The wire of a 200 V motor winding must not touch the stator's sharp steel ends. Design the piece that covers one end of the pack, guides the needle-wound wire and keeps the coils in place. Two a motor, 20,000 a year.

Datum is the pack's end face and axis. The pack has a 70 bore and twelve teeth, 9.5 wide between radius 37 and 50.4, with tips 25° wide at the bore. It offers three radial slots, 2.8 long and 2.2 wide, on radius 52, in line with teeth and 120° apart. On each tooth a peg 2 across and 0.25 high may stand at radius 46. Insulating liners, 0.25 thick, line the winding slots between the teeth and stand 2 mm out of the pack.

The wire is 0.63 mm and each coil builds up to 5 mm thick. A connection board rests 9 mm above the pack; at the front end, 9.5 mm is free, and the frame's wall stands at radius 53.9. The rotor turns at radius 34.3. Windings reach about 110 °C.

Twelve caps, one a tooth, are joined by an outer ring, so one moulding insulates the whole end. PBT with glass fibre and a V0 grade stands the heat and doesn't feed a flame.

Each cap is 3 high, with its edges rounded to 1 mm so that the wire isn't nicked as it turns over the tooth. Its flanks are flush with the tooth's, and the cuffs of the slot liners cover the steel edge below them. On the bore side a cheek rises to 9 mm: it stops the coil from sliding inward and carries the board. On the outside a ring 1.5 thick and 8 high holds the coil. The cheeks begin at radius 35.3, 1 mm clear of the rotor.

Pockets under the caps keep their tops and flanks near 1.5, against sink marks, and take the pegs on the teeth. The foot of the outer ring stays solid, 3 high and up to 3.65 wide; a slight sink there touches neither the wire nor the fit.

Three 2 mm pegs enter the radial slots. Shrinkage moves them along the slots, where there is room, while the slot flanks still centre and clock the piece.

CAD program (build123d, mm):

```python
"""End insulator. Lies on an end of the pack, at z = 0. The wire runs over a cap on each tooth, between its cheek and the outer ring."""

import math
from build123d import *

TEETH = 12
STATOR_BORE = 70
YOKE_X, SLOT_R, SLOT_CORNER_R, TOOTH_W, TOOTH_FOOT_X, TIP_ANGLE, TIP_T = 50.4, 51.5, 0.5, 9.5, 37, 12.5, 1
CAP_H, CAP_WALL, CAP_EDGE_R, CAP_DRAFT, CAP_RING_R, CAP_RING_H = 3, 1.5, 1, 0.6, (51.8, 53.3), 8
CHEEK_OUT, CHEEK_R, CHEEK_W = 9, 35.3, 13
PEG_R, PEG_D, PEG_L = 52, 2, 2.5  # they locate the end insulators on the pack
DOWN = (Align.CENTER, Align.CENTER, Align.MAX)


def slope(degrees):
    return math.tan(math.radians(degrees))


def polar(radius, degrees):
    return radius * math.cos(math.radians(degrees)), radius * math.sin(math.radians(degrees))


def pattern(radius, count, first=0):
    return [polar(radius, first + 360 * k / count) for k in range(count)]


STATOR_PEGS = pattern(PEG_R, 3)


def half_section(*points):
    """A closed outline of (radius, z), to be revolved about z. A third number rounds that corner."""
    with BuildSketch(Plane.XZ) as outline:
        with BuildLine():
            Polyline(*[point[:2] for point in points], close=True)
        make_face()
        for r, z, radius in [point for point in points if len(point) == 3]:
            fillet(outline.vertices().sort_by_distance((r, z))[0], radius)
    return outline.sketch


def slot_outline():
    """The slot that lies on the x axis, open to the bore."""
    tip_x, tip_y = polar(STATOR_BORE / 2, TIP_ANGLE)
    flank = [(tip_x - 1, tip_y), (tip_x + TIP_T, tip_y), (TOOTH_FOOT_X, TOOTH_W / 2), (YOKE_X, TOOTH_W / 2), (YOKE_X, math.sqrt(SLOT_R**2 - YOKE_X**2))]
    side = [tuple(Vector(point).rotate(Axis.Z, -180 / TEETH))[:2] for point in flank]
    with BuildSketch() as slot:
        Polygon(*side, *[(x, -y) for x, y in side[::-1]], align=None)
        corners = slot.vertices().group_by(Axis.Y)
        fillet(corners[0] + corners[-1], SLOT_CORNER_R)
    return slot.sketch


def slotted_ring(outside_r, bore_r):
    with BuildSketch() as ring:
        Circle(outside_r)
        Circle(bore_r, mode=Mode.SUBTRACT)
        with PolarLocations(0, TEETH, 180 / TEETH):
            add(slot_outline(), mode=Mode.SUBTRACT)
    return ring.sketch


def cap_pockets():
    """They keep the walls even, and take the pegs of the last sheet's dimples."""
    with BuildPart() as pockets:
        with BuildSketch():
            with PolarLocations((TOOTH_FOOT_X + YOKE_X) / 2, TEETH):
                RectangleRounded(YOKE_X - TOOTH_FOOT_X - CAP_WALL, TOOTH_W - 2 * CAP_WALL, 1)
        extrude(amount=CAP_H - CAP_WALL, taper=2)
    return pockets.part


inner, outer = CAP_RING_R
with BuildPart() as rounding:  # of the edges that the wire bends round
    with BuildSketch(Plane.YZ.offset(TOOTH_FOOT_X)):
        with Locations((0, CAP_H)):
            Rectangle(TOOTH_W + 2, 2 * CAP_EDGE_R)
        RectangleRounded(TOOTH_W, 2 * CAP_H, CAP_EDGE_R, mode=Mode.SUBTRACT)
    extrude(amount=YOKE_X - TOOTH_FOOT_X)
with BuildPart() as insulator:
    extrude(slotted_ring(outer, CHEEK_R), amount=CAP_H)
    with PolarLocations(0, TEETH):
        add(rounding.part, mode=Mode.SUBTRACT)
    with BuildSketch(Plane.XY.offset(CAP_H)):
        with PolarLocations(TOOTH_FOOT_X, TEETH):
            Rectangle(TOOTH_FOOT_X - CHEEK_R + 2, CHEEK_W, align=(Align.MAX, Align.CENTER))
        add(slotted_ring(outer, CHEEK_R), mode=Mode.INTERSECT)
    extrude(amount=CHEEK_OUT - CAP_H, taper=CAP_DRAFT)
    lean = (CAP_RING_H - CAP_H) * slope(CAP_DRAFT)
    revolve(half_section((inner, CAP_H), (outer, CAP_H), (outer - lean, CAP_RING_H), (inner + lean, CAP_RING_H)), Axis.Z)
    add(cap_pockets(), mode=Mode.SUBTRACT)
    with Locations(*STATOR_PEGS):
        Cylinder(PEG_D / 2, PEG_L, align=DOWN)
    chamfer(insulator.edges().group_by(Axis.Z)[0], 0.3)

result = insulator.part
```
